An equipment bay in an aircraft's welded hub has an opening of 206 x 222 mm with 22 mm corners, cut in a 1.5 mm aluminium skin. The edge needs something for a removable flat lid to fasten to, 20 a year: the lid bears on the skin round the opening, and a foam gasket 2 mm thick has to be squeezed by a quarter under it to keep rain out. An electronics tray of 180 x 196 mm must lift out through the middle, and under the skin there is a clear space of 224 x 240 mm between ribs and rails, all centred on the opening.

The skin is too thin to hold a thread, so a frame of 6 mm 6061-T6 is welded under it, thick enough for a full M4 thread. A laser cuts it in one ring.

Its outside is 212 x 228 mm. That laps 3 mm under the skin's edge for the weld and stays 6 mm clear of the ribs and rails. Its inside is 186 x 202 mm, so the tray passes with 3 mm on every side.

Between those limits a ledge 10 mm wide shows inside the opening. The gasket lies on it, sunk by the skin's 1.5 mm. When the lid meets the skin, the 2 mm foam is squeezed to 1.5 mm. The screws pull 5 mm inside the skin's edge, where the lid has only foam under it, so they are tightened just until the lid meets the skin, and thread locker holds them; more torque would bend the lid down and crush the foam.

The gasket does not cover the seam between skin and frame, which rain can reach under the lid's rim. A stitched weld alone would let it through into the bay, so polyurethane sealant closes that seam wherever the weld leaves a gap. It is pressed in along the skin's edge after painting, before the gasket is laid, and wiped down into the corner below the skin's face, so that the lid still meets the skin.

Eight M4 threads run down the middle of the ledge, two to a side and at most 110 mm apart.

CAD program (CadQuery, mm):

```python
"""Lid frame."""

import cadquery as cq

FRAME_T = 6
FRAME_W = 10
FRAME_LAP = 3
TRAY_L = 180
TRAY_W = 196
LID_SCREW = (50, 55)

LID_RECESS = (TRAY_L + 6 + 2 * FRAME_W, TRAY_W + 6 + 2 * FRAME_W)
LID_SCREWS = [
    (sx * x, sy * y)
    for x, y in [(LID_SCREW[0], (LID_RECESS[1] - FRAME_W) / 2), ((LID_RECESS[0] - FRAME_W) / 2, LID_SCREW[1])]
    for sx in (1, -1)
    for sy in (1, -1)
]


def lid_outline(inset):
    return (
        cq.Workplane("XY")
        .rect(LID_RECESS[0] - 2 * inset, LID_RECESS[1] - 2 * inset)
        .extrude(FRAME_T)
        .edges("|Z")
        .fillet(22 - inset)
    )


screws = LID_SCREWS  # held by thread locker
lap = FRAME_LAP  # stitched to the skin; sealant closes the seam between the stitches

result = (
    lid_outline(-lap)
    .cut(lid_outline(FRAME_W))
    .faces(">Z")
    .workplane(origin=(0, 0, FRAME_T))
    .pushPoints(screws)
    .hole(4)
)
```
